Five handlebars a year for a slow off-road vehicle. The rider steers with it, holds on over bumps and pulls up on it when getting out.

The bar lies across the top of the steering spindle in a round seat for 22.2 mm, 80 mm long. A cap 40 mm long holds it down from above. The controls are standard ones for 22.2 mm bars. On the right, a twist throttle covers the last 142 mm. On the left are a grip and a brake lever whose clamp ends 149 mm from the tip. They need straight bar.

Hands should close about 235 mm to each side of the spindle and some 85 mm nearer the rider, with the wrists turned naturally.

Design loads are 600 N vertically on one hand, and 80 N m about the spindle against its stop, possibly from one hand. It lives outdoors.

Seat and controls both ask for 22.2 mm, so the bar is a single bent tube of that size.

The middle 80 mm is straight, as long as the seat. On each side a bend of 26° at 70 mm radius turns the ends toward the rider, followed by 240 mm of straight tube for the controls. The centres of its two ends lie 573 mm apart and 112 mm back.

The vertical pull decides the wall. The hand is 213 mm outside the cap's edge and 86 mm behind the seat, so 600 N gives 128 N m of bending and 52 N m of twist. With a 3 mm wall the section modulus is 770 mm³: 166 MPa of bending and 34 of shear, or 176 combined. S355 leaves a factor of two. Steering with 80 N m from one hand stays below 100 MPa.

Powder coating keeps off rust.

The model, in build123d:

```python
"""Handlebar."""

from math import cos, radians, sin, tan
from build123d import *

def polar(point, length, angle):
    return point[0] + length * cos(radians(angle)), point[1] + length * sin(radians(angle))


BAR_D = 22.2  # 7/8 inch handlebar
BAR_WALL = 3
BAR_STRAIGHT = 40
BAR_BEND_R = 70
BAR_SWEEP = 26
BAR_LEG = 240
BAR_KNEE = BAR_STRAIGHT + BAR_BEND_R * tan(radians(BAR_SWEEP / 2))
BAR_TIP = polar((0, BAR_KNEE), BAR_KNEE - BAR_STRAIGHT + BAR_LEG, 90 + BAR_SWEEP)

with BuildPart() as part:
    with BuildLine() as path:
        FilletPolyline(BAR_TIP, (0, BAR_KNEE), (0, -BAR_KNEE), (BAR_TIP[0], -BAR_TIP[1]), radius=BAR_BEND_R)
    with BuildSketch(Plane(BAR_TIP, z_dir=polar((0, 0), 1, BAR_SWEEP - 90))):
        Circle(BAR_D / 2)
        Circle(BAR_D / 2 - BAR_WALL, mode=Mode.SUBTRACT)
    sweep(path=path.wire())

result = part.part
```
